- Joins a gearmotor to the bearing housing of a drive wheel on an indoor robot.
- Datum: the motor's mounting face on the shaft axis, counted toward the wheel.
- Motor: 42 mm body, 25 mm centring pilot 2 mm high, four M4 threads 8 mm deep on a 35 mm circle. It weighs 0.7 kg and hangs free behind the joint.
- Housing: 54 mm wide, with a 44 mm recess 7 mm deep, and four M4 threads 10 mm deep at ±21 mm from the axis both ways.
- The axle's 20 mm socket starts 7 mm from the datum and turns inside the recess. The motor shaft fits it closely and sets the motor's centre.
- Peak torque 4 N m, in both directions.
- The chassis lies 40.5 mm below the axis.
- 4,000 a year.

The shaft already centres the motor in the axle, so a second tight fit at the housing would fight it. The flange therefore fits the motor's pilot closely at 25 mm, but its spigot is 43.8 mm in the 44 mm recess. The 4.5 mm screw holes let it settle before it is tightened.

It is round, so it is turned from 6061-T6 bar and drilled in a jig. The plate is 70 mm across and 4 mm thick, with a 2 mm spigot. That ends 1 mm short of the turning socket.

Both sets of four holes lie on the diagonals. The inner screws' heads sit inside the recess: 2 mm of spigot and 4 mm of head use 6 of its 7 mm. The outer heads clear the motor's body by 5 mm. Peak torque loads each outer screw with only 4 / (4 x 0.0297) = 34 N.

The model, in build123d:

```python
"""Motor flange."""

import math
from build123d import *

SIDES = (1, -1)  # the two sides of the shaft axis, along x and along y
CLEAR = {2: 2.4, 2.5: 2.9, 3: 3.4, 4: 4.5, 5: 5.5, 6: 6.6}
MOTOR_PILOT = 25
MOTOR_PCD = 35
FLANGE_D, FLANGE_T, SPIGOT_D, SPIGOT_H = 70, 4, 44, 2
HOUSING_SCREW = 21


def polar(radius, angle):
    return radius * math.cos(math.radians(angle)), radius * math.sin(math.radians(angle))


def corners(x, y, about=(0, 0)):
    return [(about[0] + i * x, about[1] + j * y) for i in SIDES for j in SIDES]


def bolt_circle(radius, count=4, first=45):
    return [polar(radius, first + 360 * k / count) for k in range(count)]


def turned(outline):
    """A section (radius, z) to revolve about z."""
    with BuildSketch(Plane.XZ) as section:
        Polygon(*outline, align=None)
    return section.sketch


def flange_outline():
    top, spigot = FLANGE_T + SPIGOT_H, SPIGOT_D / 2 - 0.1  # the motor centres itself in the axle before the flange is screwed down
    return [(spigot - 0.4, top), (spigot, top - 0.4), (spigot, FLANGE_T), (FLANGE_D / 2 - 0.5, FLANGE_T), (FLANGE_D / 2, FLANGE_T - 0.5), (FLANGE_D / 2, 0)]


def bore_outline(d, top, bottom, lead=0.4):
    return [(d / 2 + lead, top), (d / 2, top - lead), (d / 2, bottom)]


with BuildPart() as flange:
    revolve(turned(flange_outline() + bore_outline(MOTOR_PILOT, FLANGE_T + SPIGOT_H, 0)[::-1]), Axis.Z)
    with Locations(*bolt_circle(MOTOR_PCD / 2), *corners(HOUSING_SCREW, HOUSING_SCREW)):
        Hole(CLEAR[4] / 2)

result = flange.part
```
